If somebody pulls on a solar inverter's panel lead, the soldered joint inside must feel nothing. This part joins the lead's jacket to the rubber grommet in the case wall.

- The lead is nominally 5.7 mm across, 5.4 to 6.1 mm in practice, with a soft plastic jacket that must not be cut.
- The part is slid on from the lead's free end, then fixed at its place.
- Rubber is afterwards moulded round part and jacket, in a hot mould.
- Load: 100 N along the lead and a twist of 0.35 N m, both to be passed from jacket to rubber.
- Room: neighbouring leads run 10 mm apart. Along the lead 16 mm are free.
- It lies sealed in rubber, outdoors, at -40 to 65 °C air.
- Eight go into each unit, so 1,600,000 a year.

At 1.6 million a year the piece should be almost nothing: 8 mm sawn off brass tube, 8 mm outside and 6.4 mm inside, then tumbled. The bore still slides over the thickest jacket, 6.1 mm. Brass C260 is ductile enough to be crimped without cracking, and the heat of the rubber mould doesn't harm it.

Crimping closes the middle to a 4.9 mm bore, which sinks (5.7 - 4.9) / 2 = 0.4 mm into the jacket all round. The closed part is 4.8 mm long. Both ends keep their 6.4 mm bore, so no edge cuts the plastic.

Outside, the crimp leaves a hexagonal waist, 6.5 mm across flats, between two round ends of 8 mm. The ends hold in the rubber against the pull, and the flats against the twist. The metal itself is hardly loaded: 100 N on 18 mm² is 5.5 MPa. Between neighbouring ferrules 2 mm remain for rubber.

CAD program (build123d, mm):

```python
"""DC anchor ferrule."""

from collections import namedtuple
from math import pi, sqrt
from build123d import *

DC_CABLE = 5.7
Ferrule = namedtuple("Ferrule", "cable outside inside crimped length")  # the tube as sawn, and its bore as crimped
DC_FERRULE = Ferrule(DC_CABLE, 8, 6.4, 4.9, 8)
FERRULE_BELL = 0.8
FERRULE_RAMP = 0.8
FIT = 0.2
STANDING = (Align.CENTER, Align.CENTER, Align.MIN)


def rounded(*corners):
    """A polygon; a corner's third number is its radius."""
    with BuildSketch() as outline:
        Polygon(*[corner[:2] for corner in corners], align=None)
        for u, v, *radius in corners:
            if any(radius):
                fillet(outline.vertices().sort_by_distance((u, v, 0))[0], *radius)
    return outline.sketch


def turned(*profile):
    """A body of revolution about z, from corners (diameter, z) or (diameter, z, radius)."""
    with BuildPart() as body:
        with BuildSketch(Plane.XZ):
            add(rounded(*[(d / 2, *rest) for d, *rest in profile]))
        revolve(axis=Axis.Z)
    return body.part


def ferrule_waist(size):
    """Where a ferrule's crimp begins to close, is closed, begins to open, and is open again."""
    return FERRULE_BELL, FERRULE_BELL + FERRULE_RAMP, size.length - FERRULE_BELL - FERRULE_RAMP, size.length - FERRULE_BELL


def ferrule_outside(size):
    """A hexagonal waist between two round ends; it holds as much metal as the tube did."""
    flat = sqrt(pi * (size.outside ** 2 - size.inside ** 2 + size.crimped ** 2) / (8 * sqrt(3)))
    with BuildPart() as body:
        Cylinder(size.outside / 2, size.length, align=STANDING)
        with BuildSketch(Plane.XZ):
            Polygon(*zip((size.outside / 2 + FIT, flat, flat, size.outside / 2 + FIT), ferrule_waist(size)[::-1]), align=None)
        die = extrude(amount=size.outside / 2, both=True, mode=Mode.PRIVATE)
        with PolarLocations(0, 6, start_angle=30):
            add(die, mode=Mode.SUBTRACT)
    return body.part


size = DC_FERRULE

with BuildPart() as sleeve:
    add(ferrule_outside(size))
    add(turned((0, 0), (size.inside, 0), *zip((size.inside, size.crimped, size.crimped, size.inside), ferrule_waist(size)),
               (size.inside, size.length), (0, size.length)), mode=Mode.SUBTRACT)

result = sleeve.part
```
